In a single-use luer valve, one elastic piece must return a slider, seal the liquid room around its tube, and close the line behind it.

Heights are from the floor of the slider's groove, valve shut:

- Slider: annular groove 4.0 to 6.4 mm across, 1.8 mm deep. The tube in its middle is 2.85 mm at the root and 2.6 mm further up, and ends at 12.9 mm. It moves up to 4.3 mm towards the rear.
- Housing: chamber 7.9 mm across; ledge at 12.7 mm, 8.2 to 9.8 mm across.
- Adapter: face at 13.9 mm, with a clamping ridge 8.8 mm across and 0.3 mm high, and a 5.6 mm opening in the middle, its edge rounded by 0.2 mm.
- Return: overcome 3.6 N of drag and seat force when shut, with half as much again in reserve. Pushing back should stay under 20 N.
- Rear closure: tight at 3 bar, opened by the tube within 2 mm of travel, shut again by itself.
- No metal. 5,000,000 a year.

Silicone of 70 Shore A springs back well after storage under load, and liquid silicone moulding can form folds that strip off a core.

The piece is 14.8 mm long from cuff to flange and sits in 12.7 mm. That 2.1 mm of preload gives an estimated 5.7 N, against the 5.4 N asked. At that rate, some 2.7 N/mm, full travel squeezes it by 6.4 mm and takes about 17 N, which leaves 3 N for the drag. Both forces have to be measured. Five folds share the stroke. Their wall is 0.8 mm along the radius, and as moulded they stand clear of both the tube and the chamber. A 1.1 mm wall would be about twice as stiff, 5.2 N/mm: even with only 1.3 mm of preload, full travel would take about 29 N, 9 N over the limit.

The cuff ends in an inner bead. Cuff and bead are 1.45 mm thick in a 1.2 mm groove, a 17% squeeze, and the spring force itself holds them down. The flange is 1.2 mm thick, and the adapter's ridge bites a quarter of that.

A 0.7 mm membrane closes the rear, 0.5 mm beyond the tube. It is moulded whole and then cut with a 3.6 mm slit, which stretches about 13% round the tube. The membrane's edge is 0.4 mm a side wider at its foot (`MEMBRANE_PRESS`) than the adapter's opening. It enters that opening by only 0.2 mm, all of it within the round, so an edge 0.2 mm a side wider would leave a press of under 0.1 mm. The 0.4 mm leaves about 0.2 mm to press the slit shut; whether it holds 3 bar is to be tested.

CAD program (FreeCAD, mm):

```python
"""Bellows, drawn free: z = 0 is the end of its cuff, which sits on the floor of the slider's groove.

LEDGE_Z, BASE_TOP, GROOVE_TOP and PIERCER_TOP are heights from the valve's front end, 10.6 in front of that floor.
"""

import math

import FreeCAD as App
import Part
from FreeCAD import Vector

LEDGE_Z = 23.3
FUNNEL_D = 5.6
BASE_TOP = 10.6
GROOVE_IN = 4.0
GROOVE_OUT = 6.4
GROOVE_TOP = 12.4
PIERCER_TOP = 23.5
PRELOAD = 2.1  # shuts the slider against its drag and seat force
FOLDS, FOLD_IN, FOLD_OUT, FOLD_WALL, FOLD_ROUND = 5, 3.4, 5.1, 0.8, 0.3  # the wall is measured along the radius
CUFF_WALL, BEAD_H, BEAD_PRESS = 0.8, 0.9, 0.25  # the bead is squeezed 17% in a groove 80% full
GASKET_D, GASKET_H = 9.8, 1.2
MEMBRANE_D, MEMBRANE_T, MEMBRANE_PRESS = 4.2, 0.7, 0.4  # the press is drawn at the edge's foot; the opening's round takes about half
PIERCER_GAP = 0.5  # from the tube's end to the membrane, valve shut
SLIT_L = 3.6
SLIT_W = 0.04
BELLOWS_Z = BASE_TOP - PRELOAD
GASKET_Z = LEDGE_Z - BELLOWS_Z
MEMBRANE_Z = PIERCER_TOP + PIERCER_GAP - BELLOWS_Z


def polyline(points, corners, radius):
    """The edges of a line through (r, z) points, rounded at these corners."""
    edges = []
    path = [Vector(r, 0, z) for r, z in points]
    start = path[0]
    for k in range(1, len(path) - 1):
        corner = path[k]
        if points[k] not in corners:
            edges.append(Part.makeLine(start, corner))
            start = corner
            continue
        back = (path[k - 1] - corner).normalize()
        ahead = (path[k + 1] - corner).normalize()
        half = back.getAngle(ahead) / 2
        setback = radius / math.tan(half)
        first, last = corner + back * setback, corner + ahead * setback
        middle = corner + (back + ahead).normalize() * (radius / math.sin(half) - radius)
        edges += [Part.makeLine(start, first), Part.Arc(first, middle, last).toShape()]
        start = last
    edges.append(Part.makeLine(start, path[-1]))
    return edges


cuff_in, cuff_out, cuff_h = GROOVE_OUT / 2 - CUFF_WALL, GROOVE_OUT / 2, GROOVE_TOP - BASE_TOP
leg = (GASKET_Z - cuff_h) / (2 * FOLDS)
inside = [((FOLD_IN if k % 2 else FOLD_OUT) / 2, cuff_h + k * leg) for k in range(1, 2 * FOLDS)]
outside = [(r + FOLD_WALL, z) for r, z in inside]
gasket_top, top = GASKET_Z + GASKET_H, MEMBRANE_Z + MEMBRANE_T

bead = Part.Ellipse(Vector(GROOVE_IN / 2 - BEAD_PRESS, 0, BEAD_H / 2), Vector(cuff_in, 0, 0),
                    Vector(cuff_in, 0, BEAD_H / 2))
points = [(cuff_in, 0), (cuff_out, 0), (cuff_out, cuff_h), *outside, (cuff_out, GASKET_Z),
          (GASKET_D / 2, GASKET_Z), (GASKET_D / 2, gasket_top),  # flange
          (FUNNEL_D / 2 + MEMBRANE_PRESS, gasket_top), (FUNNEL_D / 2, top), (0, top),  # membrane
          (0, MEMBRANE_Z), (MEMBRANE_D / 2, MEMBRANE_Z), (MEMBRANE_D / 2, GASKET_Z),
          *inside[::-1], (cuff_in, cuff_h), (cuff_in, BEAD_H)]
rounded = [*inside, *outside, (cuff_out, 0), (cuff_out, GASKET_Z)]
section = Part.Face(Part.Wire([Part.ArcOfEllipse(bead, -math.pi / 2, math.pi / 2).toShape(),
                               *polyline(points, rounded, FOLD_ROUND)]))
bellows = section.revolve(Vector(0, 0, 0), Vector(0, 0, 1), 360)
slit = Part.makeBox(SLIT_L, SLIT_W, MEMBRANE_T, Vector(-SLIT_L / 2, -SLIT_W / 2, MEMBRANE_Z))

result = bellows.cut(slit)
Part.show(result)
```
